Three 14 × 51 fuses ride in the cover of a 50 A disconnector, and this piece carries them with their contacts. Datum: the face towards the fuses; x from the fuses' middle, y from the cover's mid-plane (mm).

- Fuse axes: y −22.5, −2.5 and 17.5. Each fuse reaches 20.7 below the face.
- Copper blades with 2 mm feet lie on the face: blades at x ±32, 7.5 to the −y side of each fuse axis. Each foot has one 2.9 × 8 screw at x ±32, 1 to the +y side of the axis, and reaches 6.1 to that side.
- Clips are bolted to the feet at x ±17.5 on the fuse axes, with M3 nuts behind, 5.5 across flats.
- Cover bosses: x −34 and −4, y ±37.5, for 3.5 screws.
- Fixed shields begin 21.5 below the face.

Blades pull with about 9 N each. Fingers must be able to draw the fuses. Caps run hot. 20,000 a year.

Hot contacts and three phases side by side call for a stiff, flame-retardant insulator: glass-filled nylon, injection moulded.

The base is a 2 mm plate, 82 × 84 mm. Barriers 21 mm high part the fuses. They cover the fuses' full depth and stop 0.5 mm short of the shields. They are 1.5 mm thick at the edge and drafted, so the part leaves a straight-pull mould. The cells are open at both ends. Between the caps the barriers are notched down to 8 mm from the face, 18 mm wide at the edge, for finger and thumb.

Six bosses on the back give the blade screws 6 mm of thread. One screw alone would let a foot turn, so a 1.5 mm rib runs along its edge. The clips' nuts sit in hexagonal openings through the plate. They therefore clamp clip to blade directly, and no plastic that could creep lies in the electrical joint.

The part in CadQuery (millimetres):

```python
"""Fuse carrier. The fuses' middle is at x = 55, not 0; z = 0 is the face towards the fuses, which lie at negative z."""

import math

import cadquery as cq

WIDTH = 94
WALL, RIB, DRAFT, RIB_DRAFT = 2.5, 2, 1, 0.6
PLAY = 0.25
PITCH = 20
LANES = [(i - 1.5) * PITCH for i in range(4)]
PHASES = LANES[:3]
BAR_W = 10
BAR_T = 2
FUSE_X, CLIP_OFF, BLADE_OFF, BLADE_SIDE = 55, 17.5, 32, 7.5
CARRIER = (82, 84)
BARRIER_H = 21
BARRIER_T = 1.5
BLADE_R = 1.6
BLADE_FOOT = BLADE_R + BAR_T + 1 + BAR_W
FUSE_Y = [y + BLADE_SIDE for y in PHASES]
CLIPS = [(FUSE_X + s * CLIP_OFF, y) for s in (-1, 1) for y in FUSE_Y]
BLADE_SCREW_SIDE = 8.5
BLADE_SCREW_L = 8
NUT_FLATS = 5.5
BLADE_SCREWS = [(FUSE_X + s * BLADE_OFF, y + BLADE_SCREW_SIDE) for s in (-1, 1) for y in PHASES]
CARRIER_SCREWS = [(x, y) for x in (21, 51) for y in (-37.5, 37.5)]
BOSS_D = 7
CLEAR = 3.9
SMALL_PILOT = 2.4


# Carries clips and blades in the cover
carrier = (
    cq.Workplane("XY", origin=(FUSE_X, 0, 0))
    .placeSketch(cq.Sketch().rect(*CARRIER).vertices().fillet(3))
    .extrude(RIB, taper=DRAFT)
)
barriers = (
    cq.Workplane("XY", origin=(FUSE_X, FUSE_Y[1], 0))
    .rect(CARRIER[0] - 1, 3 * PITCH + RIB)
    .extrude(-BARRIER_H, taper=RIB_DRAFT)
)

# The room of each pole, between barriers
cells = (
    cq.Workplane("XY", origin=(FUSE_X, 0, -BARRIER_H))
    .pushPoints([(0, y) for y in FUSE_Y])
    .rect(CARRIER[0] + 2 * WALL - BARRIER_T, PITCH - BARRIER_T)
    .extrude(BARRIER_H, taper=RIB_DRAFT)
    .edges("|X and >Z")
    .fillet(0.6)
)

# A notch for the fingers, between the caps
notch = (
    cq.Workplane("XZ")
    .polyline([(FUSE_X - 9, -BARRIER_H), (FUSE_X + 9, -BARRIER_H), (FUSE_X + 6, -8), (FUSE_X - 6, -8)])
    .close()
    .extrude(WIDTH, both=True)
)
carrier = carrier.union(barriers.cut(cells).cut(notch))

# Ribs that keep the blades' feet from turning on their screws
feet = [(FUSE_X + s * (CLIP_OFF + BLADE_OFF) / 2, y + BLADE_FOOT + (BARRIER_T + PLAY - BAR_T) / 2) for s in (-1, 1) for y in PHASES]
carrier = carrier.union(
    cq.Workplane("XY")
    .pushPoints(feet)
    .rect(BLADE_OFF - CLIP_OFF + BAR_W, BARRIER_T)
    .extrude(-BARRIER_T, taper=RIB_DRAFT)
)

# Bosses for the blades, and pockets for the clips' nuts
carrier = carrier.union(
    cq.Workplane("XY", origin=(0, 0, RIB))
    .pushPoints(BLADE_SCREWS)
    .circle(BOSS_D / 2)
    .extrude(BLADE_SCREW_L - BAR_T - RIB, taper=RIB_DRAFT)
)
carrier = carrier.cut(
    cq.Workplane("XY").pushPoints(BLADE_SCREWS).circle(SMALL_PILOT / 2).extrude(BLADE_SCREW_L)
)
carrier = carrier.cut(
    cq.Workplane("XY")
    .pushPoints(CLIPS)
    .polygon(6, (NUT_FLATS + 2 * PLAY) / math.cos(math.pi / 6))
    .extrude(RIB)
)
carrier = carrier.cut(
    cq.Workplane("XY").pushPoints(CARRIER_SCREWS).circle(CLEAR / 2).extrude(RIB)
)

result = carrier
```
